A robot's cable harness rises from the base into a hollow post. This piece anchors it there, so that a tug on the cabling never reaches a connector. Datum: the post's axis at the underside of the deck; x rearward, mm.
- Harness: a round bundle, 16.6 across, its axis at x −1.5, running straight up through the deck.
- Fixing points: two of the post's M4 screws, heads below the deck, at x 12.9, y ±12.9.
- Strap: a cable tie 7.6 wide and 1.4 thick.
- Room: at the deck a flat wall stands 17.7 behind the axis, and a round one, 22.8 from the axis, closes the corners.
- Load: 50 N along the harness, either way.
- Dry, indoors. One per robot, 3,000 a year.

Two screws are there already, so the stay hangs from them and needs none of its own. It is 1.9 mm DC01, laser cut, bent once and zinc plated.

A foot 34 mm wide lies against the deck under both screw heads and ends 17 mm behind the axis, 0.7 mm short of the flat wall. Its corners are rounded by 4 mm, and clear the round wall by 0.4 mm. From its middle a neck 10 mm wide turns down along the harness and touches it. Reliefs beside the neck keep the bend clear of the foot's two ears.

The tie goes round neck and harness together. It sits in an 8 mm length between the foot and two horns at the neck's end, which is 18 mm wide there, so the tie can't slip off.

The harness's axis is 9.25 mm from the middle of the neck. With 50 N the neck bends with 50 × 9.25/(10 × 1.9²/6) = 77 MPa. The foot bears more: where the reliefs end it is still 10 mm wide, and 13.1 mm from the harness's axis, which makes 50 × 13.1/(10 × 1.9²/6) = 109 MPa. DC01 can yield from 140 MPa, so the stay holds.

CAD program (CadQuery, mm):

```python
"""Base stay. It hangs from the post's two rear screws; its tie lies between the foot and the horns.

The origin is on the post's axis, 122 mm below the underside of the deck; z points up.
"""

import math
import cadquery as cq


def polar(r, angle):
    return r * math.cos(math.radians(angle)), r * math.sin(math.radians(angle))


def circle(d, count, start=0):
    return [polar(d / 2, start + 360 * k / count) for k in range(count)]


CLEAR = {3: 3.4, 4: 4.5, 5: 5.5, 6: 6.6, 8: 9}
SHEET = 1.9
DECK_LOW = 122
POST_SCREWS = circle(36.5, 4, 45)
BUNDLE_D = 16.6
STAY_NECK, STAY_NOTCH, STAY_HORN, STAY_HALF, STAY_BACK = 10, 8, 3, 9, (BUNDLE_D + SHEET) / 2
BASE_BUNDLE = -1.5
BASE_STRAP_Z = DECK_LOW - 2 * SHEET - STAY_NOTCH / 2
BASE_STAY_FRONT, BASE_STAY_HALF, STAY_SCREWS = 8.5, 17, [POST_SCREWS[0], POST_SCREWS[3]]


def both_sides(half):
    """An outline that is symmetric about its first axis, from one side of it."""
    return half + [(u, -v) for u, v in half[::-1]]


x, tip, back = BASE_BUNDLE + STAY_BACK, BASE_STRAP_Z - STAY_NOTCH / 2 - STAY_HORN, BASE_STAY_HALF
root, relief = x + 1.5 * SHEET, STAY_NECK / 2 + SHEET

# The bent neck, with an inside radius of one thickness
neck = (
    cq.Workplane("XZ")
    .moveTo(x - SHEET / 2, tip)
    .lineTo(x - SHEET / 2, DECK_LOW - 2 * SHEET)
    .tangentArcPoint((2 * SHEET, 2 * SHEET))
    .lineTo(back, DECK_LOW)
    .lineTo(back, DECK_LOW - SHEET)
    .lineTo(root, DECK_LOW - SHEET)
    .tangentArcPoint((-SHEET, -SHEET))
    .lineTo(x + SHEET / 2, tip)
    .close()
    .extrude(STAY_NECK / 2, both=True)
)

horns = cq.Workplane("XY", origin=(x, 0, tip)).box(
    SHEET, 2 * STAY_HALF, STAY_HORN, centered=(True, True, False)
)

foot = (
    cq.Workplane("XY", origin=(0, 0, DECK_LOW))
    .polyline(both_sides([
        (back, BASE_STAY_HALF),
        (BASE_STAY_FRONT, BASE_STAY_HALF),
        (BASE_STAY_FRONT, relief),
        (root + 1, relief),
        (root + 1, STAY_NECK / 2),
    ]))
    .close()
    .extrude(-SHEET)
    .edges("|Z")
    .edges(">Y or <Y")
    .fillet(4)
    .faces(">Z")
    .workplane(origin=(0, 0, DECK_LOW))
    .pushPoints(STAY_SCREWS)
    .hole(CLEAR[4])
)

result = neck.union(horns).union(foot)
```
